Each motor of a drone is screwed to an aluminium plate, and the plate to a seat on a nylon boom. In hover the motor heats its plate, and the nylon under it would soften and creep. Something has to go between them.

- Seat: an oval face, 55 x 29 mm, with a wire well of 24 x 25 mm in its middle.
- Two M3 screws pass through, 22 mm each side of the centre on the long axis. They must stay tight.
- Three motor wires, 2.4 mm thick, leave the well under a notch in the plate, 8 mm wide, that begins 9.5 mm from the centre on one long side.
- Thrust of 30 N pulls on the seat or presses on it, depending on the motor.
- At most 2 mm between plate and seat.
- Four per aircraft, 280 a year.

The piece must insulate and still not yield under two screws. A soft plastic would creep and let them loosen; metal would pass the heat on. Phenolic laminate conducts heat hundreds of times less than aluminium and stays hard when warm. It comes as flat sheet, so a laser cuts the whole shape.

I take 1.5 mm sheet. The outline is the seat's own oval, 55 x 29 mm, so no part of the plate touches nylon. It also covers the wire well, which keeps the motor's warmth off the well's walls.

Only one notch is open, for the wires. It is 9 mm wide and starts 8.9 mm from the centre, slightly larger than the plate's notch on every side. Its edges therefore stand back from the wires' way through the plate. Two 3.4 mm holes pass the screws.

The part in build123d (millimetres):

```python
"""Seat shim. Covers the seat and its well; the notch lies under the plate's."""

import math
from build123d import *

LEAD_IN = 0.6
CLEAR = {2.2: 2.6, 3: 3.4, 4: 4.5}        # clearance holes
SEAT_SIZE, SHIM_T = (55, 29), 1.5                                 # the shim keeps the motor's heat from the nylon
EARS = 22
NOTCH_W, NOTCH_Y = 8, 9.5      # for the motor's leads


def steps(start, end, count):
    return [start + (end - start) * k / count for k in range(count + 1)]


def spline(points, **ends):
    return Edge.make_spline([Vector(p) for p in points], parameters=list(range(len(points) + bool(ends.get("periodic")))), **ends)


def oval(angle, a, b, full):
    """A point of an oval with half axes a and b: fullness 2 is an ellipse, 3 nearly a rounded box."""
    c, s = math.cos(angle), math.sin(angle)
    r = (abs(c) ** full + abs(s) ** full) ** (-1 / full)
    return a * r * c, b * r * s


def hoop(plane, a, b, full=2.0):
    return Wire([spline([plane.from_local_coords(oval(t, a, b, full)) for t in steps(0, math.tau, 20)[:-1]], periodic=True)])


def seat_hoop(plane, long, wide):
    return hoop(plane, long / 2, wide / 2, 2.1)


with BuildPart() as shim:
    with BuildSketch():
        add(Face(seat_hoop(Plane.XY, *SEAT_SIZE)))
        with Locations((0, -NOTCH_Y + LEAD_IN)):
            Rectangle(NOTCH_W + 1, SEAT_SIZE[1], align=(Align.CENTER, Align.MAX), mode=Mode.SUBTRACT)
        with Locations((-EARS, 0), (EARS, 0)):
            Circle(CLEAR[3] / 2, mode=Mode.SUBTRACT)
    extrude(amount=SHIM_T)

result = shim.part
```
